- Main housing of an indoor three-pole 10 kV circuit breaker: poles stand behind, the drive sits in front. 2,000 a year.
- Datum: x forward from the pole axes, y from the middle pole, z up from the cubicle's rails.
- Poles at y = 0 and ±210. Each foot seats at z = 66, reaches back to x = -84 and has M10 threads at ±56 (x) and ±58 (y), tightened from below. A fifth thread meets x = 146, z = 376.
- A short circuit pushes each pole sideways with 900 N at z = 368.
- Rod and cooling air enter each foot's 125 mm mouth.
- Behind a shaft at x = 170, z = 123, a drive lever sweeps 48 mm. Partitions reach z = 434; the cover closes x = 310.
- Spring hangers, 780 N each: M6 at (x, z) = (135, 176) and (140, 193).
- Floor plate starts at x = -40.
- Side plates: outer faces at y = ±290.
- Roof: terminal rail, two M4; one 30 mm grommet.
- Rear: M12 earth bolt.

The poles need a low shelf and a high brace, with moving levers between them. One 4 mm S235 sheet, laser-cut and folded five times, gives rear floor strip, rear wall, shelf, slope, back and roof without a welded seam between them. At 2,000 a year, a press tool for so large a panel would be hard to pay back.

The slope makes room for the drive. A back running straight down at x = 146 would stand 24 mm behind the shaft axis, less its own 4 mm, where a lever sweeps 48 mm. The sloping sheet passes 50 mm from the axis.

Three 100 x 20 mm windows in the rear wall admit air, which rises through a 100 mm hole under each pole. Holes of 24 mm in the floor strip let a socket reach the rear foot bolts.

The terminal rail's M4 threads are cut straight into the sheet: 4 / 0.7 gives nearly six turns. Cut edges are broken by 0.3 mm for the hands, then powder coated. Before coating, the M4 threads must be plugged and a 30 mm circle masked round the earth bolt's hole on the outer face: powder would clog the threads and insulate the earth joint.

CAD program (FreeCAD, mm):

```python
"""Shell."""

import math

import FreeCAD as App
import Part
from FreeCAD import Vector


def polar(centre, radius, angle):
    """A point of the side view."""
    angle = math.radians(angle)
    return centre + Vector(radius * math.cos(angle), 0, radius * math.sin(angle))


def heading(start, end):
    return math.degrees(math.atan2(end.z - start.z, end.x - start.x))


EDGE_BREAK = 0.3  # on the cut edges that a hand meets
SHEET, BEND_R = 4, 4
REAR_X, BACK_X, FRONT_X = -84, 146, 310
SHELF_Z, ROOF_Z = 66, 438
HALF_WIDTH = 294
SLOPE_FOOT, SLOPE_TOP = Vector(94, 0, SHELF_Z), Vector(BACK_X, 0, 222)
SLOPE = heading(SLOPE_FOOT, SLOPE_TOP)
FLOOR_X = -40
WINDOW, WINDOW_Z = (100, 20), 30
EARTH_Y, EARTH_Z = 69, 33
POLE_Y = (-210, 0, 210)
SIDES = (-1, 1)
FOOT_BOLTS = [(a * 56, b * 58) for a in SIDES for b in SIDES]
SOCKET_HOLE = 24  # in the floor strip, under each rear foot bolt
BRACE_Z = 376
HANGER_UP = 111
HANGER_SCREWS = (6, 24)
HANGER = polar(SLOPE_FOOT, HANGER_UP, SLOPE)
STRIP_X = 230
STRIP_RAIL_Y = (-64, 244)
STRIP_SCREW_Y = (STRIP_RAIL_Y[0] + 6, STRIP_RAIL_Y[1] - 6)
GROMMET, GROMMET_HOLE = (178, -98), 30
CLEAR = {6: 6.6, 10: 11, 12: 13.5}

FORWARD, UP, DOWN = Vector(1, 0, 0), Vector(0, 0, 1), Vector(0, 0, -1)


def rounded_face(corners):
    """A face in the side view, from (x, z, radius) corners."""
    points = [Vector(x, -HALF_WIDTH, z) for x, z, _ in corners]
    ends, arcs = [], []
    for i, point in enumerate(points):
        radius = corners[i][2]
        if not radius:
            ends.append((point, point))
            arcs.append(None)
            continue
        before = (points[i - 1] - point).normalize()
        after = (points[(i + 1) % len(points)] - point).normalize()
        half = before.getAngle(after) / 2
        reach = radius / math.tan(half)
        start, end = point + before * reach, point + after * reach
        middle = point + (before + after).normalize() * (radius / math.sin(half) - radius)
        ends.append((start, end))
        arcs.append(Part.Arc(start, middle, end).toShape())
    edges = []
    for i, arc in enumerate(arcs):
        if arc:
            edges.append(arc)
        edges.append(Part.LineSegment(ends[i][1], ends[(i + 1) % len(ends)][0]).toShape())
    return Part.Face(Part.Wire(edges))


def hole(diameter, point, direction):
    """A cutter through the sheet, from a point on its outer face."""
    return Part.makeCylinder(diameter / 2, 3 * SHEET, point - direction * SHEET, direction)


def window(y):
    box = Part.makeBox(3 * SHEET, WINDOW[0], WINDOW[1],
                       Vector(REAR_X - SHEET, y - WINDOW[0] / 2, WINDOW_Z - WINDOW[1] / 2))
    return box.makeFillet(1, [e for e in box.Edges if abs(e.Length - 3 * SHEET) < 0.001])


def shell_blank():
    """Rear wall, shelf, slope, back and roof, folded from one sheet."""
    outer_r = BEND_R + SHEET
    foot_shift = SHEET * math.tan(math.radians(SLOPE / 2))
    top_shift = SHEET * math.tan(math.radians((90 - SLOPE) / 2))
    section = rounded_face([
        (FLOOR_X, 0, 0),
        (REAR_X, 0, outer_r),
        (REAR_X, SHELF_Z, outer_r),
        (SLOPE_FOOT.x, SLOPE_FOOT.z, BEND_R),
        (SLOPE_TOP.x, SLOPE_TOP.z, BEND_R),
        (BACK_X, ROOF_Z, outer_r),
        (FRONT_X, ROOF_Z, 0),
        (FRONT_X, ROOF_Z - SHEET, 0),
        (BACK_X + SHEET, ROOF_Z - SHEET, BEND_R),
        (BACK_X + SHEET, SLOPE_TOP.z - top_shift, outer_r),
        (SLOPE_FOOT.x + foot_shift, SHELF_Z - SHEET, outer_r),
        (REAR_X + SHEET, SHELF_Z - SHEET, BEND_R),
        (REAR_X + SHEET, SHEET, BEND_R),
        (FLOOR_X, SHEET, 0),
    ])
    shell = section.extrude(Vector(0, 2 * HALF_WIDTH, 0))

    cutters = [hole(CLEAR[12], Vector(REAR_X, EARTH_Y, EARTH_Z), FORWARD)]
    inward = polar(Vector(0, 0, 0), 1, SLOPE - 90)
    for y in POLE_Y:
        cutters.append(window(y))
        cutters.append(hole(100, Vector(0, y, SHELF_Z), DOWN))  # rod and cooling air
        for x, dy in FOOT_BOLTS:
            cutters.append(hole(CLEAR[10], Vector(x, y + dy, SHELF_Z), DOWN))
            if x < FLOOR_X:
                cutters.append(hole(SOCKET_HOLE, Vector(x, y + dy, 0), UP))
        cutters.append(hole(12, Vector(BACK_X, y, BRACE_Z), FORWARD))
        for up in HANGER_SCREWS:
            cutters.append(hole(CLEAR[6], polar(HANGER, up, SLOPE) + Vector(0, y, 0), inward))
    cutters.append(hole(GROMMET_HOLE, Vector(GROMMET[0], GROMMET[1], ROOF_Z), DOWN))
    return shell.cut(cutters)


def cut_edges(shell):
    """The edges on both faces of the sheet, without the bend lines."""
    edges = []
    for edge in shell.Edges:
        x = edge.CenterOfMass.x
        at_end = abs(x - FLOOR_X) < 0.001 or abs(x - FRONT_X) < 0.001
        full_width = abs(edge.Length - 2 * HALF_WIDTH) < 0.001
        if abs(edge.Length - SHEET) > 0.001 and (at_end or not full_width):
            edges.append(edge)
    return edges


def make_shell():
    blank = shell_blank()
    shell = blank.makeChamfer(EDGE_BREAK, cut_edges(blank))
    # the tapped holes are made afterwards and keep their edges
    return shell.cut([hole(4, Vector(STRIP_X, y, ROOF_Z), DOWN) for y in STRIP_SCREW_Y])


result = make_shell()
Part.show(result)
```
